This link stops a cabinet door at 100° and, when a technician wants it, keeps the wind from shutting it. From the hinge axis, with the door shut, the pivot on the door lies 86 mm along the door and 32 mm inward, and the pivot on the frame 220 mm along and 56 mm inward; both are 8 mm in diameter, on brackets that leave a gap of 6.3 mm between them. A gust puts 59 N m on the open door, which makes about 680 N along the link, outdoors in the wet; 1,000 are needed a year.

The distance between the pivots grows from 136 mm with the door shut to 250.5 mm at 100°. A plain hole therefore turns on the door's pivot, and a slot slides on the frame's. The slot's end is the stop, and 4 mm are spare at the shut end.

Ten millimetres before the stop a side notch leads 12 mm across and 3 mm back. With the link pushed aside, the pivot drops into it and holds the door at about 91°. The 3 mm step keeps it there under load.

Laser-cut 6 mm steel fills the gap with 0.3 mm play. Beside the 8.2 mm slot each limb of the 24 mm wide link is 7.9 mm. One limb carries the notch's 680 N, 4 mm off its middle, at about 60 MPa. Zinc plating protects the cut edges.

CAD program (FreeCAD, mm):

```python
"""Door stay. Its slot ends on the frame's pivot when the door is fully open. Pushed aside, its notch takes the pivot and keeps the wind from shutting the door.
The link's origin is the axis of the door's pivot, not the hinge's; x runs along the slot."""

import math
import FreeCAD as App
import Part
from FreeCAD import Vector

WIDTH = 910
HALF = WIDTH / 2
SHEET = 2
HEAVY = 6
INNER = HALF - SHEET
GUTTER = 24
DOOR_SWING = 100
HINGE_X = -344
HINGE_BACK = 8
PIVOT_D = 8
STAY_FRAME_X = -124
STAY_REACH = 38
STAY_BRACKET_W = 50
STAY_W = 24
STAY_NOTCH = (10, 12, 3)
STIFFENER = (30, 16)
STIFFENER_X = -298
STAY_DOOR_X = STIFFENER_X + (STIFFENER[0] + STAY_BRACKET_W) / 2
HINGE_AT = Vector(HINGE_X, -HALF + HINGE_BACK, 0)
STAY_ON_DOOR, STAY_ON_FRAME = Vector(STAY_DOOR_X, -INNER + STAY_REACH, 0), Vector(STAY_FRAME_X, -INNER + GUTTER + STAY_REACH, 0)


def plate(start, *steps):
    """A plate of the stay's thickness. Each step holds the end of a line, or a point on an arc and the arc's end."""
    edges = []
    at = Vector(*start, 0)
    for step in steps:
        points = [at] + [Vector(*p, 0) for p in step]
        curve = Part.Arc(*points) if len(points) == 3 else Part.LineSegment(*points)
        edges.append(curve.toShape())
        at = points[-1]
    return Part.Face(Part.Wire(edges)).extrude(Vector(0, 0, HEAVY))


shut, (early, across, back) = (STAY_ON_FRAME - STAY_ON_DOOR).Length - 4, STAY_NOTCH
swing = App.Rotation(Vector(0, 0, 1), -DOOR_SWING)
opened = (STAY_ON_FRAME - HINGE_AT - swing.multVec(STAY_ON_DOOR - HINGE_AT)).Length
notch = opened - early
diagonal = math.sqrt(0.5)

# Outline, widened around the notch
w = STAY_W / 2
r = PIVOT_D
left, right, bottom = notch - back - w, notch + w, -across - w
stay = plate(
    (0, w),
    [(opened, w)],
    [(opened + w, 0), (right, -math.sqrt(w**2 - (right - opened)**2))],
    [(right, bottom + r)],
    [(right - r + r * diagonal, bottom + r - r * diagonal), (right - r, bottom)],
    [(left + r, bottom)],
    [(left + r - r * diagonal, bottom + r - r * diagonal), (left, bottom + r)],
    [(left, -w)],
    [(0, -w)],
    [(-w, 0), (0, w)],
)

# Slot with its notch
p = PIVOT_D / 2 + 0.1
slot = plate(
    (shut, p),
    [(opened, p)],
    [(opened + p, 0), (opened, -p)],
    [(notch + p, -p)],
    [(notch + p, -across)],
    [(notch + p * diagonal, -across - p * diagonal), (notch, -across - p)],
    [(notch - back, -across - p)],
    [(notch - back - p, -across), (notch - p, -across + math.sqrt(p**2 - (p - back)**2))],
    [(notch - p, -p)],
    [(shut, -p)],
    [(shut - p, 0), (shut, p)],
)

result = stay.cut(slot).cut(Part.makeCylinder(p, HEAVY))
Part.show(result)
```
